Between a cabinet's rear panel and its frame, dust and oil mist must be kept out to IP54 all the way round. The frame offers a rim 20 mm wide whose middle line measures 1130 x 1732 mm, and sleeves on the panel's screws hold the panel's inner face 6.5 mm from it. Twelve of these sleeves, 8 mm thick, cross the seal on its middle line: on each long side at 275 and 800 mm above and below mid height, and on each short side 190 mm left and right of the middle; the seal should be squeezed by 25 to 40%, and 300 cabinets a year need one each.

The gap is fixed at 6.5 mm, so the free thickness decides the squeeze. Foam 10 mm thick gives (10 - 6.5) / 10 = 35%, within the 25 to 40% asked for.

The strip is 20 mm wide and covers the whole rim. The screw sleeves need that width: an 8 mm hole leaves 6 mm of foam on either side, so the seal is not broken at the screws. The holes have the sleeves' own diameter and close round them.

I cut the seal from strip about 5.7 m long, punch its twelve holes, lay it round the corners and glue it to the panel. A frame cut from one sheet would use only 0.11 of 2.0 m² and waste the rest.

The corners are bent to a radius of 20 mm on the middle line, so there are no mitres that could open. The only joint is a glued butt in the middle of the lower side.

CAD program (OpenSCAD, mm):

```openscad
// Rear gasket.

$fn = 96;

WIDTH = 1200;
FRAME_H = 1796;
INSET = 3;  // of a frame from the edge of its bay
SHEET = 1.5;
LAND = 22;
RIM_H = 10;
POST_W = 42;
RIM_MID = (LAND + POST_W) / 2;
PANEL_SCREWS = [-800, -275, 275, 800];
REAR_EDGE_SCREWS = [-190, 190];
REAR_DEPTH = 18;
SPACER_D = 8;
WALL_SEAL_W = 20;
GASKET_HOLE = SPACER_D;
SQUEEZE = 0.25;  // of a gasket, at least
BUTT = 0.1;  // glue line between its ends
BOTH = [-1, 1];

function half(width) = width / 2 - INSET;

REAR_SCREWS = [
    for (s = BOTH, y = PANEL_SCREWS) [s * (half(WIDTH) - RIM_MID), y],
    for (s = BOTH, x = REAR_EDGE_SCREWS) [x, s * (FRAME_H / 2 - RIM_MID)]
];

RIM_HEIGHT = FRAME_H - 2 * RIM_MID;
RIM_WIDTH = 2 * half(WIDTH) - 2 * RIM_MID;
REAR_SEAL_GAP = REAR_DEPTH - RIM_H - SHEET;

module rounds(points, d) {
    for (p = points)
        translate(p) circle(d = d);
}

module rounded_rectangle(w, h, r) {
    offset(r = r) square([w - 2 * r, h - 2 * r], center = true);
}

// Sponge strip laid round a middle line of w x h and butted, at its free thickness: the gap that it seals squeezes it.
module gasket(w, h, gap, band, screws) {
    t = 2 * ceil(gap / (1 - SQUEEZE) / 2);
    linear_extrude(t)
        difference() {
            rounded_rectangle(w + band, h + band, 1.5 * band);
            rounded_rectangle(w - band, h - band, 0.5 * band);
            rounds(screws, GASKET_HOLE);
            translate([-BUTT / 2, -h]) square([BUTT, h]);
        }
}

gasket(w = RIM_WIDTH, h = RIM_HEIGHT, gap = REAR_SEAL_GAP, band = WALL_SEAL_W, screws = REAR_SCREWS);
```
